A single actuator lifts the lighter of a robot's two booms, and it pushes beside the boom, not in its middle. We need the pin that takes this one-sided push.

Datum is the boom's centreline. Two side plates, 8 mm thick with 12 mm holes, have their outer faces at -33 and +33 mm. The actuator's eye has a 12.05 mm bore, is 20 mm wide and is centred at +52 mm. A loose 8.8 mm sleeve stands between plate and eye. The push is 2.5 kN, 3.3 kN at peak, square to the pin.

The pin must come out for an actuator change with hand tools, and must not work loose. It is exposed to weather. 100 a year.

The eye overhangs the nearer plate by 52 - 33 = 19 mm, so the pin is a cantilever there. The push makes 2,500 × 19 = 47.5 Nm, and on a diameter of 11.96 mm that is 283 MPa, or 373 at the peak. Plain stainless 303 would yield, so the pin is heat-treated 42CrMo4, blackened. Blackening alone won't keep rust off outdoors, so the pin's outside is greased when it is fitted and at every service.

It is 95.3 mm long: flush with the far plate's outer face at one end, and 0.3 mm beyond the eye at the other. Each end has an M6 thread, 17 mm deep, for a screw and a broad washer. They hold the pin endways without clamping the eye, and medium thread-locker on clean, dry threads keeps them from working loose. The pin can turn in its holes, so freeing a screw takes two 4 mm hexagon keys, one at each end. The thread's drilling ends about 9 mm short of the plate's face, so the most stressed section stays solid.

The pin is turned from bar, 0.04 mm under the plates' holes, with 0.5 mm lead-ins so it pushes through by hand.

CAD program (build123d, mm):

```python
"""Short crank pin. It lies along z: z = 0 is its end beyond the eye, 62.3 mm from the boom's centreline, and z runs toward the far plate."""

from math import radians, tan
from build123d import *

PITCH = {2: 0.4, 3: 0.5, 4: 0.7, 5: 0.8, 6: 1, 8: 1.25, 10: 1.5, 12: 1.5, 16: 1.5, 25: 1.5}
LEAD_IN = 0.5
WAYS = {"+X": Rot(0, 90, 0), "-X": Rot(0, -90, 0), "+Y": Rot(-90, 0, 0), "-Y": Rot(90, 0, 0), "+Z": Rot(0, 0, 0), "-Z": Rot(180, 0, 0)}
HERE = Location()
CUT = Mode.SUBTRACT


def at(x, y, z, way="+Z"):
    return Pos(x, y, z) * WAYS[way]


BOOM = 50
CHEEK_T = 8
PIN_D = 12
CHEEK_OUT = BOOM / 2 + CHEEK_T
ACTUATOR_Y = 52
ROD_D = 20


def turned(*corners, places=(HERE,), mode=Mode.ADD):
    """Revolves a half section (radius, z) about the z axis of each place; a corner's third number is its chamfer."""
    spots, points = [Vector(c[0], 0, c[1]) for c in corners], []
    for k, corner in enumerate(corners):
        beside = (spots[k - 1], spots[(k + 1) % len(spots)])
        points += [spots[k] + (other - spots[k]).normalized() * corner[2] for other in beside] if len(corner) > 2 else [spots[k]]
    solid = Solid.revolve(Face(Wire.make_polygon(points)), 360, Axis.Z)
    add([solid.moved(place) for place in places], mode=mode)


def threads(m, depth, places):
    """Blind tapped holes, drilled two pitches deeper."""
    core, floor = (m - PITCH[m]) / 2, depth + 2 * PITCH[m]
    turned((0, 0), (m / 2, 0), (m / 2, -depth), (core, -depth), (core, -floor), (0, -floor - core * tan(radians(20))), places=places, mode=CUT)


PIN_END = ACTUATOR_Y + ROD_D / 2 + 0.3
length = PIN_END + CHEEK_OUT

r = PIN_D / 2 - 0.02
with BuildPart() as pin:
    turned((0, 0), (r, 0, LEAD_IN), (r, length, LEAD_IN), (0, length))
    threads(6, 17, [at(0, 0, 0, "-Z"), at(0, 0, length)])

result = pin.part
```
